Behind each side panel of the pool robot there is a flooded gap that we want to use for lift, at least 0.08 litres a side. One part should serve left and right, which are mirror images.

Measure x forward from the rear axle and z up from the floor, in mm. The gap is 22.7 deep at its shallowest, between the hull's upright wall and the panel. The free area has its corners at x/z 110/176, 110/163, 182/122, 250/122 and 250/176; a drive cover bounds it below and the cable above. Two round bosses cross the gap from the hull at 196/148 and 232/166. They are 8.9 across at the wall and 8.4 at the tip, and the panel is later screwed to them. Its sockets, 12 across, reach 2 toward the hull round the bosses' tips.

The part must stay in place while the panel is off. It is always wet with chlorinated water. 40,000 a year.

The part is a plain block of closed-cell foam, moulded, because it only has to displace water without soaking it up.

Its outline follows the free area and stays inside it: 125 mm long and 47 mm high, with the lower rear corner cut off at a slant beside the drive cover. At 20 mm thick it leaves 2.7 mm of the gap's depth, and 0.7 mm under the panel's sockets, so it never holds the panel off its bosses. That gives about 0.09 litres.

Two holes of 8.3 mm go over the bosses. They are 0.1 mm smaller than the tips and 0.6 mm smaller than the roots, so the foam grips more firmly as it is pushed home and needs no screw or glue.

Both faces are flat and the holes go right through. The same block therefore fits the other side with its other face to the hull. The edges lean 1.5° for release, and the corners are rounded by 4 mm.

CAD program (CadQuery, mm):

```python
"""Side float, drawn lying flat: x is the brief's x, y is the brief's z, and z runs through the thickness."""

import cadquery as cq

PANEL_SCREWS = [(196, 148), (232, 166)]
FLOAT_T = 20

outline = (
    cq.Sketch()
    .polygon([(120, 175), (120, 165), (186, 128), (245, 128), (245, 175), (120, 175)])
    .vertices()
    .fillet(4)
)

block = (
    cq.Workplane("XY")
    .placeSketch(outline)
    .extrude(FLOAT_T, taper=1.5)
    .pushPoints(PANEL_SCREWS)
    .circle(8.3 / 2)
    .cutBlind(FLOAT_T)
)

result = block
```
